This cover keeps splashes off the drives and electrics of a benchtop microplate dispenser, and is wiped with 70% ethanol. Measured from the bench (z), the front (x) and the centre line (y), it stands on the deck at z 15, meets a bulkhead 364.4 mm wide at x 175 and a rear panel, 360 mm wide up to z 239, at x 300, and holds a display bezel, 135 x 67 mm in the wall, at y -95.5, z 205, leaning back 34°. A 66 mm wide pump mount at y 98 starts at x 146 and reaches z 203, its pump sticks out forward, up to 52 mm wide from z 104 to 197, the pump's tubing cassette slides in from the sides between y 74 and 122, back to x 132.8 and up to z 221.5, a 3 mm arm at y 10 sweeps z 65 to 195, and a carriage passes under the front up to z 43; 300 are needed a year, and 40,000 euros must tool the whole instrument.

A steel injection mould of this size would, by my estimate, use up the 40,000 euros alone. The cover is therefore cast in polyurethane and painted, with even 4 mm walls and sides that lean 0.5° for release. Slides form the front openings, the side holes and the open rear.

The front slopes back 34° for the display. That slope would cut through the pump mount, so a tower stands forward beside it. The tower's window, 68 x 99 mm, clears the pump by 8 mm on each side, and a slot 5 mm wide and 146 mm high leaves the arm 1 mm on each side. Above the window, the tower's front bows out to x 135.3 and leaves the tubing cassette 2.5 mm. A casting can vary by 0.3%, which is 0.5 mm over the 165 mm from the rear panel. A front 2 mm further forward would leave the cassette no more than that, and it could jam. Inside, the tower's front clears the pump mount by 3.4 mm. The front wall ends about 8 mm above the carriage.

Inside, the cover clears the bulkhead by 0.4 mm a side, so the side screws can pull it snug. Their heads sit in 8 mm recesses with 2.1 mm of wall left beneath. Two bosses under the roof take the screws of the rear panel.

CAD program (CadQuery, mm):

```python
"""Cover."""

from math import cos, radians, sin, tan
import cadquery as cq

RIGHT = (0, -1, 0)
CLEAR = {2.2: 2.5, 2.5: 2.9, 3: 3.4, 4: 4.5}
depth = 305
width = 375
deck = 15
wall, draft_angle, cover_half, cover_r, top = 4, 0.5, 186.5, 6, 244
lip_x, lip_z, flare, knee, tilt, cheek = 140, (56, 80), (149.5, 90), (151, 165.5), 34, (148, 44)
tower_y, tower_x, tower_bow, tower_top, tower_rise = (-8.5, 157), 142, 6.5, 229, 5
pump_window, arm_slot = (68, 103, 202), (5, 63, 209)  # width, bottom, top
side_screw_z, side_screw_y = 25.5, 184.5
screen_y, screen_z = -95.5, 205
spigot = (135, 67)
sheet_t = 2
bulk_front = 171
bulk_back = 179
bulk_x = (bulk_front + bulk_back) / 2
rear_x = 300
rear_screws = [(rear_x, y, 232) for y in (-150, 150)]
arm_y = 8.5
arm_t = 3
pump_at = (85, 98, 165)

SCREEN = cq.Plane(
    origin=(knee[0] + (screen_z - knee[1]) * tan(radians(tilt)), screen_y, screen_z),
    xDir=RIGHT,
    normal=(-cos(radians(tilt)), 0, sin(radians(tilt))),
)


def round_corner(body, point, r):
    """Round the edge along y that is nearest to a point of the side view."""
    nearest = cq.selectors.NearestToPointSelector((point[0], 0, point[1]))
    return body.edges("|Y").edges(nearest).fillet(r)


def cover_body(inset):
    """The cover's outside, or the room inside it when set in by the wall."""
    lean = tan(radians(draft_angle))
    ridge = (knee[0] + (top - knee[1]) * tan(radians(tilt)), top)
    back, low = (depth, top + 1.5), deck - 20

    side = (
        cq.Workplane("XZ")
        .polyline([(lip_x - 0.7, low), (depth, low), back, ridge, knee, flare, (lip_x, lip_z[1])])
        .close()
    )
    if inset:
        side = side.offset2D(-inset, "intersection")
    hood = side.extrude(width / 2, both=True)
    for point in (back, ridge, (lip_x, lip_z[1])):
        hood = round_corner(hood, point, cover_r + 2 - inset)
    hood = round_corner(hood, knee, 20 - inset)
    hood = round_corner(hood, flare, 12 + inset)

    foot = cover_half + deck * lean - inset
    head = foot - 2 * top * lean
    drafted = (
        cq.Workplane("YZ")
        .polyline([(-foot, 0), (foot, 0), (head, 2 * top), (-head, 2 * top)])
        .close()
        .extrude(2 * depth)
    )
    hood = hood.intersect(drafted)
    hood = hood.faces("<Y or >Y").edges().filter(lambda e: e.Center().z > 1).fillet(cover_r - inset)

    plans = []
    for z in (0, top):
        out = (tower_top - z) * lean - inset
        y0, y1 = tower_y[0] - out, tower_y[1] + out
        plan = (
            cq.Sketch()
            .arc((tower_x - out, y0), (tower_x - tower_bow - out, (y0 + y1) / 2), (tower_x - out, y1))
            .segment((tower_x - out, y1), (ridge[0] + 15, y1))
            .segment((ridge[0] + 15, y1), (ridge[0] + 15, y0))
            .segment((ridge[0] + 15, y0), (tower_x - out, y0))
            .assemble()
            .vertices("<X")
            .fillet(8 - inset)
            .reset()
        )
        plans.append(plan.moved(cq.Location(cq.Vector(0, 0, z))))
    tower = cq.Workplane("XY").placeSketch(*plans).loft(ruled=True)
    rise = radians(tower_rise)
    roof = cq.Plane(
        origin=(tower_x - tower_bow, 0, tower_top - inset),
        xDir=(cos(rise), 0, sin(rise)),
        normal=(-sin(rise), 0, cos(rise)),
    )
    tower = tower.cut(cq.Workplane(roof).box(2 * depth, 2 * width, top, centered=(True, True, False)))
    tower = tower.faces(">Z").edges().fillet(2.5)
    return hood.union(tower)


outside, room = cover_body(0), cover_body(wall)
cover = outside.cut(room)

# open to the rear panel
front_room = room.intersect(
    cq.Workplane("YZ").rect(2 * width, 4 * top).extrude(depth - 10)
)
opening = front_room.faces(">X").val()
cover = cover.cut(cq.Solid.extrudeLinear(opening, cq.Vector(30, 0, 0)))

mouth = (
    cq.Workplane("XZ")
    .polyline([
        (0, -1), (depth + 1, -1), (depth + 1, deck), (depth - 20, deck),
        (cheek[0], deck + 2), cheek, (lip_x + 0.5, lip_z[0]), (0, lip_z[0]),
    ])
    .close()
    .extrude(width, both=True)
)
cover = cover.cut(round_corner(mouth, cheek, 10))

for y, (wide, *z) in ((pump_at[1], pump_window), (arm_y + arm_t / 2, arm_slot)):
    window = (
        cq.Workplane("YZ", origin=(0, y, sum(z) / 2))
        .rect(wide, z[1] - z[0])
        .extrude(cheek[0])
        .edges("|X")
        .fillet(1.5)
    )
    cover = cover.cut(window)

screen_hole = cq.Sketch().rect(spigot[0] + 2 * 0.3, spigot[1] + 2 * 0.3).vertices().fillet(4).reset()
cover = cover.cut(
    cq.Workplane(SCREEN).workplane(offset=-wall - 1).placeSketch(screen_hole).extrude(wall + 2)
)

for _, y, z in rear_screws:  # bosses
    boss = (
        cq.Workplane("XY", origin=(rear_x - 18, y, z - 4))
        .box(18 - sheet_t, 8, top - z + 4, centered=(False, True, False))
        .edges("|Z")
        .fillet(2)
    )
    cover = cover.union(boss)
cover = cover.cut(
    cq.Workplane("YZ", origin=(rear_x, 0, 0))
    .pushPoints([(y, z) for _, y, z in rear_screws])
    .circle(2.3 / 2)
    .extrude(-15)
)

for s in (-1, 1):
    seat = cq.Plane(origin=(bulk_x, s * side_screw_y, side_screw_z), xDir=(1, 0, 0), normal=(0, s, 0))
    cover = cover.cut(cq.Workplane(seat).circle(CLEAR[3] / 2).extrude(-wall))
    cover = cover.cut(cq.Workplane(seat).circle(8 / 2).extrude(wall))

result = cover
```
